- Needed: a finger lever that unlocks a pair of locking pliers. At rest it is also the stop that the locked linkage leans on.
- Datum: its pivot, a 2.9 mm pin in a channel-shaped handle. x runs to the rear, y toward the other handle.
- The handle is 4.4 mm wide inside at the pin and 7.35 mm near its tail. Its floor lies about 6 mm below the pin and slopes down to 11.4 mm below at x = 62, where the handle ends.
- A link, 4 mm thick, turns on the handle at (-22.0, 1.1). When locked, its straight lower edge passes through (3.7, 5.9), rising 23° to the rear, and must be stopped there.
- Lifting the lever must turn the link at least 14° away from the handle.
- The finger pushes with up to 130 N when the pins are dry, and needs 15 mm or more of lever beyond the handle.
- 200,000 a year, in dust and damp.

The first degrees need force and the rest need travel, so the contact has to move along the lever. Two side edges form a cam, crowned with a 70 mm radius. The link lands 5.7 mm from the pin in effect, and with the finger at 75 mm that gives 13 to 1. As the tail rises, the contact rolls out to the peak, 14 mm behind the pin, where the leverage is just under 5 to 1. The swing ends at 34°, when the nose meets the handle's floor.

I press it from 1.2 mm sheet as a round-bottomed channel, 4 mm wide in front to match the link and 7 mm at the tail, which rests on the floor. The front fold has an inside radius of only 0.7 mm, 0.58 of the thickness, so I choose soft DC01 and case harden it afterwards for the cam's sake. The tail ends 79.5 mm behind the pin, some 17 mm beyond the handle.

The model, in FreeCAD:

```python
"""Release lever, in the coordinates of the whole pliers: the pivot, which is the brief's datum, lies at LEVER_PIN."""

import math

import FreeCAD as App
import Part
from FreeCAD import Vector

AXIS = 8  # Y of the top of the channel's sections, before the outline trims them
LEVER_PIN = (51, -14.8)
SMALL_RIVET = (3, 5, 1)
SMALL_HOLE = SMALL_RIVET[0]
LINK = 4
LEVER_SHEET, LEVER_WIDTH, LEVER_END = 1.2, 7, (130.5, -29.5)
LEVER = [(43, -16.9, LINK), (56, -20, LINK), (69, -21, LINK), (82, -22.4, 5.2), (95, -23.9, 6.6),
         (108, -25.5, LEVER_WIDTH), (121, -27.7, LEVER_WIDTH), (134, -30.6, LEVER_WIDTH)]  # the tail rests on the handle's floor, and the nose meets it when lifted
CAM = [(43.5, -14.6, 1), (54, -8.9, 70), (65, -5.2, 0.8)]  # crowned: the link lands on it close behind the pin, and rolls out to its peak as the lever is lifted
LEVER_OUTLINE = [(43.5, -34, 0), *CAM, (73, -11, 24), (108, -18.8, 120), (127.5, -23.7, 5), (132, -29.5, 0), (132, -34, 0)]


def rounded_wire(points, radii):
    """A closed wire through the points, with an arc at each corner that has a radius."""
    corners = []
    for i, (point, radius) in enumerate(zip(points, radii)):
        back = (points[i - 1] - point).normalize()
        ahead = (points[(i + 1) % len(points)] - point).normalize()
        half = back.getAngle(ahead) / 2
        setback = radius / math.tan(half)
        middle = point + (back + ahead).normalize() * (radius / math.sin(half) - radius)
        corners.append((point + back * setback, middle, point + ahead * setback))
    edges = []
    for i, (start, middle, end) in enumerate(corners):
        if radii[i]:
            edges.append(Part.Arc(start, middle, end).toShape())
        edges.append(Part.LineSegment(end, corners[(i + 1) % len(corners)][0]).toShape())
    return Part.Wire(edges)


def outline(corners):
    """A face with rounded corners."""
    return Part.Face(rounded_wire([Vector(x, y, 0) for x, y, _ in corners], [radius for _, _, radius in corners]))


def channel_section(row, wall):
    x, bottom, top, width, radius = row
    low, high, side = bottom + wall, top - wall, width / 2 - wall
    points = [Vector(x, low, -side), Vector(x, high, -side), Vector(x, high, side), Vector(x, low, side)]
    return rounded_wire(points, [radius - wall] * 4)


def round_tail(end, width):
    """What is left of a channel when its end is trimmed round, seen from the back."""
    height = width + 0.4
    box = Part.makeBox(end[0], 2 * end[0], height, Vector(0, -end[0], -height / 2))
    return box.makeFillet(0.4 * width, [edge for edge in box.Edges if edge.BoundBox.YLength > 1])


def lever_body(wall):
    """The outside of the release lever (wall 0), or the room in it."""
    sections = [channel_section((x, bottom, AXIS, width, width / 2 - 0.1), wall) for x, bottom, width in LEVER]
    return Part.makeLoft(sections, True, False, False, 8)


profile = outline(LEVER_OUTLINE)
profile.translate(Vector(0, 0, -LEVER_WIDTH))

lever = (
    lever_body(0)
    .cut(lever_body(LEVER_SHEET))
    .common(profile.extrude(Vector(0, 0, 2 * LEVER_WIDTH)))
    .common(round_tail(LEVER_END, LEVER_WIDTH))
    .cut(Part.makeCylinder(SMALL_HOLE / 2, 2 * LEVER_WIDTH, Vector(*LEVER_PIN, -LEVER_WIDTH)))
)

result = lever
Part.show(result)
```
